The back rest of a walking assist is a hard plastic shell. Where the wearer's lower back touches its upper part, a soft pad is needed.

- It lies in a recess with a flat floor, 1.2 to 1.6 mm deep.
- The recess is 108.6 mm wide at the top and 100.6 mm at the bottom, and 24.6 mm high in the middle. Both long edges dip there, with radii of about 100 mm below and 200 mm above. Corners: 5.3 mm at the top, 9.3 mm at the bottom.
- The wearer must feel the pad and not the recess's rim.
- Light pressure from leaning, rubbing clothes, sweat.
- It wears, so it must be cheap to replace. Hook-and-loop tape holds it on the recess's floor, and lets it come off.
- 30 a year.

Since the recess has a flat floor, the pad can be a flat piece cut from foam sheet. No mould is needed, and a worn pad is replaced by another cut from the same outline.

It is 3 mm thick. The recess is at most 1.6 mm deep, so at least 1.4 mm of foam stands above the rim and the wearer's back meets foam first. The rim doesn't hold the pad, which has room all round. The hook-and-loop tape does: it covers the pad's whole back, out to the edges, so that they don't roll up when clothes rub over them. The tape lifts the pad by its own thickness, so the foam stands higher still.

The outline follows the recess with 0.3 mm of room all round, 108 mm wide at the top and 100 mm at the bottom. That lets it drop in without buckling, and the gap hardly shows. The edges are cut square.

CAD program (build123d, mm):

```python
"""Upper pad."""

import functools
import math
from build123d import *

PADS, PAD_T, PAD_SAG, PAD_R = ((49, 73, 108, 100), (19, 42, 98, 78)), 3, 4, 200  # bottom, top and widths; the edges dip at the middle


def polar(r, angle, about=(0, 0)):
    return about[0] + r * math.cos(math.radians(angle)), about[1] + r * math.sin(math.radians(angle))


def slope(line):
    return math.degrees(math.atan2(line[1][1] - line[0][1], line[1][0] - line[0][0]))


def closed(spans):
    """A face from (start, middle, end) arcs or single points, joined by straight lines."""
    edges = []
    for span, following in zip(spans, spans[1:] + spans[:1]):
        if len(span) == 3:
            edges.append(Edge.make_three_point_arc(*span))
        if math.dist(span[-1], following[0]) > 1e-6:
            edges.append(Edge.make_line(span[-1], following[0]))
    face = Face(Wire(edges))
    return Sketch([face if face.normal_at().Z > 0 else -face])


def belt(circles):
    """The outline that runs anticlockwise round circles (x, y, r); a negative r is a hollow, 0 a corner."""
    ways = [slope((a, b)) - math.degrees(math.asin((b[2] - a[2]) / math.dist(a[:2], b[:2]))) - 90 for a, b in zip(circles, circles[1:] + circles[:1])]
    spans = []
    for (x, y, r), come, go in zip(circles, ways[-1:] + ways, ways):
        turn = (go - come) % 360 if r > 0 else -((come - go) % 360)
        spans.append([polar(r, come + turn * f, (x, y)) for f in ((0, 0.5, 1) if r else (0,))])
    return closed(spans)


def layer(sketch, z0, z1, mode=Mode.ADD, on=Plane.XY):
    """Extrudes a sketch from one level to another."""
    return extrude(on.offset(min(z0, z1)) * sketch, abs(z1 - z0), dir=on.z_dir, mode=mode)


def pad_outline(sizes, more=0, corner=9):
    low, high, wide, narrow = sizes
    right = [(narrow / 2 - corner, low + corner, corner + more), (wide / 2 - 5, high - 5, 5 + more)]
    return belt([(0, low - PAD_SAG + PAD_R / 2, PAD_R / 2 + more), *right, (0, high - PAD_SAG + PAD_R, more - PAD_R), *[(-x, y, r) for x, y, r in right[::-1]]])


def make_pad(k):
    with BuildPart() as pad:
        layer(pad_outline(PADS[k]), 0, PAD_T)
    return pad.part


make_upper_pad = functools.partial(make_pad, 0)

result = make_upper_pad()
```
